The top of an X-ray table has a spar along each edge, deeper at the root than at the nose. We need the shear member between its edge rail and its lower carbon cap. Take x from the rail's rear end and z from the rail's underside.

- Above: a rebate in the rail, 20 mm wide, with its roof at z = +10.
- Below: the cap's upper face, at z = −45 up to x = 380. From there it rises at 3.3° and levels off at z = +8 by x = 1,349, with bends of about 1 m radius.
- Both caps are 8 mm thick; the upper one's middle is at z = +26.
- Inside: a solid root block up to x = 380, then foam.

All joints are bonded. A patient sitting on the edge puts up to 2.2 kN of shear into one spar. The spar lies outside the imaging field, but metal is not wanted. Two per table, 300 a year.

The web fills the rebate's full 20 mm width, so cap and rail are bonded over their whole breadth. At the root it is 55 mm deep. Shear is highest at its front end, where the caps' middles are 22 mm apart: 2,200 / (20 × 22) = 5 MPa. Phenolic laminate takes that easily, bonds well and holds no metal.

It starts at the rail's rear end, so it laps the root block over 380 mm and passes the spar's load into it there. It ends at x = 1,350, where the cap levels off and the web has thinned to 2 mm. Further out only those 2 mm are left, which one more layer of the cap can fill.

The upper edge is straight. The strip is routed lying on that edge, and only the lower edge with its two gentle bends has to be shaped.

CAD program (build123d, mm):

```python
"""Belly web. Fills a rail's lower rebate, outside the field, and closes the belly's side; it laps the keel, which is the root block, and ends with the belly's slope.
x = 0 lies 70 ahead of the rail's rear end, and z = 0 is the rail's underside."""

import math
from build123d import *

TOP_T = 32
RAIL_START = -70
NOSE_X = 1812
SKIN_T, SKIN_HALF, CORE_HALF = 2, 250, 230
KEEL_REAR = -310
KEEL_T = 53
BELLY_KNEE, BELLY_END, BELLY_BEND, BELLY_WEB_END = 340, 1250, 1000, 1280
SPAR_W, CAP_T = SKIN_HALF - CORE_HALF, 8  # each rail and its web lie between two caps of carbon
RAIL_REBATE = SKIN_T + CAP_T


def tan(degrees):
    return math.tan(math.radians(degrees))


def rounded_outline(corners):
    """A polygon of (x, y) or (x, y, corner radius)."""
    with BuildSketch() as outline:
        with BuildLine():
            Polyline(*[c[:2] for c in corners], close=True)
        make_face()
        for x, y, radius in (c for c in corners if len(c) == 3):
            fillet(outline.vertices().sort_by_distance((x, y, 0))[0], radius)
    return outline.sketch


BELLY_ANGLE = math.degrees(math.atan2(KEEL_T, BELLY_END - BELLY_KNEE))


def over_belly(depth=0):
    """Seen from the side, all that lies over a line that deep under the lower cap's underside. Heights are from the rail's underside."""
    shift, rear, front = depth * tan(BELLY_ANGLE / 2), KEEL_REAR - 10, NOSE_X + 10
    return rounded_outline([(rear, -KEEL_T - depth), (BELLY_KNEE + shift, -KEEL_T - depth, BELLY_BEND + depth), (BELLY_END + shift, -depth, BELLY_BEND - depth),
                            (front, -depth), (front, TOP_T), (rear, TOP_T)])


def spar_section(depth, stop):
    """Under a rail's lower rebate, from the rail's start to stop, down to a line that deep."""
    with BuildSketch() as section:
        add(over_belly(depth))
        with Locations((RAIL_START, RAIL_REBATE)):
            Rectangle(stop - RAIL_START, 2 * KEEL_T, align=(Align.MIN, Align.MAX), mode=Mode.INTERSECT)
    return section.sketch


with BuildPart() as web:
    extrude(Plane.XZ * spar_section(-CAP_T, BELLY_WEB_END), SPAR_W / 2, both=True)

result = web.part
```
